The hatch knobs on our boat have stainless M8 studs, and each needs something to screw into in the deck's plastic ledge. That thing must not let water into the hull, turn, or pull out, and it can't rely on glue. Salt water gets at it. 1,000 a year.

Datum is the ledge's top. The ledge forms anywhere from 4 to 5 mm thick and has a 16 mm hole; you can reach it from both sides before the deck goes on. With the knob tight, the stud's tip is 8.4 mm below the datum, and a 12 mm clip on the stud has its underside 1.4 mm above it.

A steel collar, 21.8 mm outside and 13.5 mm inside at its end, comes down and must stop 3.5 mm above the ledge. An O-ring of 16 x 1.5 mm has to seal between the two. Worst hand torque is 4 N m, about 2.5 kN of pull.

A stainless stud in a stainless thread can gall, so I use phosphor bronze, which also stands salt water. It is round all over and is turned from bar.

It goes in from above. A head 22 mm across and 2.4 mm thick rests on the ledge, and a knurl bites into the 16 mm hole against turning. Below, an M14 x 1 thread takes a washer and a thin nut. The knurl is only 3 mm long, shorter than the thinnest ledge, so the nut always clamps plastic. At 3 N m it pulls with about 1.1 kN, or 10 MPa under a 20 mm washer.

A land 16.4 mm in diameter and 1.1 mm high stands on the head. The collar stops on it at 3.5 mm, and the O-ring stretched round it is squeezed by 27%.

A mouth 13.5 mm wide and 3 mm deep clears the clip. The M8 thread starts below it and holds 8.9 mm of the stud. The hole ends 5 mm short of the bottom, so no water gets through. A knurl doesn't seal, so the insert goes in wet with an elastic sealant under its head and round its knurl. That keeps water from creeping past the outside, and carries no load.

The model, in CadQuery:

```python
"""Blind insert. A blind nut, pressed in from above: its knurl keeps it from turning, and its head and a nut under the ledge hold it both ways."""

import cadquery as cq

STUD_D = 8
CLIP_ROOM = 13.5
LEAD_IN = 0.5
INSERT_HEAD, INSERT_HEAD_T, INSERT_LAND, INSERT_LAND_H, INSERT_L = 22, 2.4, 16.4, 1.1, 25
KNURL_D = 16.05  # the blank of a straight knurl, which stands 16.45 over its teeth; the teeth aren't drawn
KNURL_L = 3  # it ends 1 short of the ledge's underside at the nose, where that forms thinnest (4), so the nut always clamps the plastic: 3 N m gives 1.1 kN, 10 MPa under the washer
INSERT_D, INSERT_PITCH, RELIEF_D, RELIEF_W = 14, 1, 12.6, 2  # M14 x 1
INSERT_MOUTH, INSERT_THREAD, INSERT_DRILLED, TAP_DRILL = 3, 12, 17, 6.8
INSERT_TOP = INSERT_HEAD_T + INSERT_LAND_H

shank = (
    cq.Workplane("XY", origin=(0, 0, INSERT_TOP))
    .circle(INSERT_D / 2)
    .extrude(-INSERT_L)
    .faces("<Z")
    .edges()
    .chamfer(INSERT_PITCH * 0.7)
)
knurl = cq.Workplane("XY").circle(KNURL_D / 2).extrude(-KNURL_L).faces("<Z").edges().chamfer(LEAD_IN)
head = cq.Workplane("XY").circle(INSERT_HEAD / 2).extrude(INSERT_HEAD_T)
land = cq.Workplane("XY").circle(INSERT_LAND / 2).extrude(INSERT_TOP)
relief = (
    cq.Workplane("XY", origin=(0, 0, -KNURL_L))
    .circle(INSERT_HEAD / 2)
    .circle(RELIEF_D / 2)
    .extrude(-RELIEF_W)
)

result = (
    shank.union(knurl)
    .union(head)
    .union(land)
    .cut(relief)
    .faces(">Z")
    .workplane(origin=(0, 0, INSERT_TOP))
    .cboreHole(STUD_D, CLIP_ROOM, INSERT_MOUTH, INSERT_MOUTH + INSERT_THREAD)
    .faces(">Z")
    .workplane(origin=(0, 0, INSERT_TOP))
    .hole(TAP_DRILL, INSERT_MOUTH + INSERT_DRILLED)
)
```
